On an underwater vehicle, two thrusters push up and down through openings in the top deck, and each needs a housing that holds it and guides its water (100 a year). Take the deck's underside as z = 0: the deck is 12 mm thick with a 76.6 mm opening, and offers screw holes from below at (±44, ±14) mm from the opening's centre.

The thruster hangs nose down, slid in from below. Its 65 mm propeller, whose swept-back tips reach 66.7 mm across, turns at z = -6, and its 35 mm body has two seats on the ±x sides, 5.5 mm wide, with floors 16 mm from the axis and M3 threads at z = -26. One of its two screws also holds a zinc anode, 9 mm across and 5 mm long, under its head. It pulls or pushes with up to 24 N. Fingers and slack tether must stay off the blades from above, in sea water and sun.

Ring, supports, flange and guard in one piece would need a complicated mould, and 100 a year won't pay for it. Sintered PA12 needs no tool and does not corrode.

The duct is 76 mm outside and 70 mm inside, so the blade tips have about 1.6 mm. It runs from z = -34 to the deck's top, with bevelled mouths. A 4 mm flange, 100 × 40 mm, takes the four screws.

Two vanes, 12 × 5 mm, reach in to 16.25 mm from the axis. They leave 0.25 mm at each seat for the nylon's tolerance, and bevelled lower corners guide the thruster in. Screws run through the vanes. At 12 N each, a vane bends with about 12 × 19/120 = 2 MPa.

The grille has four rings and six spokes, 3 mm deep, and no ball of 6 mm passes its gaps. It keeps out fingers as well as a slack tether: the blades turn 14 mm below the grille's top and 11 mm below its underside, and ISO 13857 asks 10 mm for a slot of up to 6 mm. Two rings would leave gaps of up to 9.9 mm, for which it asks 80 mm. The four, at radii of 7.4, 14.5, 21.6 and 28.7 mm, leave 5.5 mm, so that the nylon's tolerance takes no gap over 6 mm; they cost a little thrust. The grille is too light to stand on.

The part in CadQuery (millimetres):

```python
"""Duct. Hangs a vertical thruster in the upper deck on two vanes, under a grille; z = 0 is the deck's underside"""

import cadquery as cq

BELLY_H, DECK_T, GAP = 38, 12, 116
Z_FLOOR = BELLY_H + DECK_T
Z_ROOF = Z_FLOOR + GAP
POST_HOLE = 4.2
SMALL_ANODE = (3.2, 9, 5)  # hole, diameter and length of the zinc anode under the head of one of the thruster's two screws; the bosses are as wide
STRUT_Z, STRUT_T, STRUT_R, STRUT_SEAT, STRUT_PLAY, VANE_HOLE = 20, 5, 2, 16, 0.25, 3.2  # of the play a side, the coats on the thruster's body take 0.08
VANE_AT, VANE_LEAD_IN = STRUT_SEAT + STRUT_PLAY, (0.7, 2)  # the vanes leave the same play over the seats' floors
VERTICAL_Z = 160
DUCT_BORE, DUCT_D, DUCT_BOTTOM, DUCT_BOSS, DUCT_EAR_T, DUCT_EAR, DUCT_SCREW_AT, VANE_W = 70, 76, 132, 41.5, 4, (100, 40, 6), (44, 14), 12
GRILLE_T, GRILLE_BAR, GRILLE_RINGS, GRILLE_SPOKES = 3, 1.6, (7.4, 14.5, 21.6, 28.7), 6  # gaps of 5.5, under 6 with the nylon's tolerance, keep fingers and a slack tether off the blades


def turn(profile):
    """Revolves a profile of (diameter, z) about z, closed to the axis."""
    points = [(0, profile[0][1])] + [(d / 2, z) for d, z in profile] + [(0, profile[-1][1])]
    return cq.Workplane("XZ").polyline(points).close().revolve(360, (0, 0, 0), (0, 1, 0))


def grille():
    """Rings, on spokes that run from the centre into the wall of a duct."""
    bars = cq.Workplane("XY")
    for i in range(GRILLE_SPOKES // 2):
        spoke = cq.Workplane("XY").rect(DUCT_BORE + 3, GRILLE_BAR).extrude(GRILLE_T)
        bars = bars.union(spoke.rotate((0, 0, 0), (0, 0, 1), i * 360 / GRILLE_SPOKES))
    for r in GRILLE_RINGS:
        bars = bars.union(cq.Workplane("XY").circle(r + GRILLE_BAR / 2).circle(r - GRILLE_BAR / 2).extrude(GRILLE_T))
    return bars


def vane_lead_in(z, way):
    """Bevels the edges at z, which the pod meets first as it goes that way."""
    depth, length = VANE_LEAD_IN
    return turn([(2 * (VANE_AT + depth), z), (2 * (VANE_AT - depth), z + 2 * way * length)])


bottom, seat = DUCT_BOTTOM - Z_ROOF, VERTICAL_Z - STRUT_Z - Z_ROOF

ear = cq.Workplane("XY").rect(*DUCT_EAR[:2]).extrude(-DUCT_EAR_T).edges("|Z").fillet(DUCT_EAR[2])
bosses = cq.Workplane("YZ", origin=(0, 0, seat)).circle(SMALL_ANODE[1] / 2).extrude(DUCT_BOSS, both=True)
vane = (
    cq.Workplane("YZ", origin=(VANE_AT, 0, seat))
    .rect(STRUT_T, VANE_W)
    .extrude(DUCT_BORE / 2 - VANE_AT + 1)
    .edges("|X")
    .fillet(STRUT_R)
)
vane_holes = cq.Workplane("YZ", origin=(0, 0, seat)).circle(VANE_HOLE / 2).extrude(DUCT_BOSS, both=True)
screw_holes = (
    cq.Workplane("XY")
    .rarray(2 * DUCT_SCREW_AT[0], 2 * DUCT_SCREW_AT[1], 2, 2)
    .circle(POST_HOLE / 2)
    .extrude(-DUCT_EAR_T)
)

duct = (
    turn([(DUCT_D, bottom), (DUCT_D, DECK_T - 1), (DUCT_D - 2, DECK_T)])
    .union(ear)
    .union(bosses)
    .cut(turn([(DUCT_BORE + 2, bottom), (DUCT_BORE, bottom + 3), (DUCT_BORE, DECK_T - 3), (DUCT_BORE + 2, DECK_T)]))
    .union(grille().translate((0, 0, DECK_T - GRILLE_T)))
    .union(vane)
    .union(vane.mirror("YZ"))
    .cut(vane_holes)
    .cut(vane_lead_in(seat - VANE_W / 2, 1))
    .cut(screw_holes)
)

result = duct
```
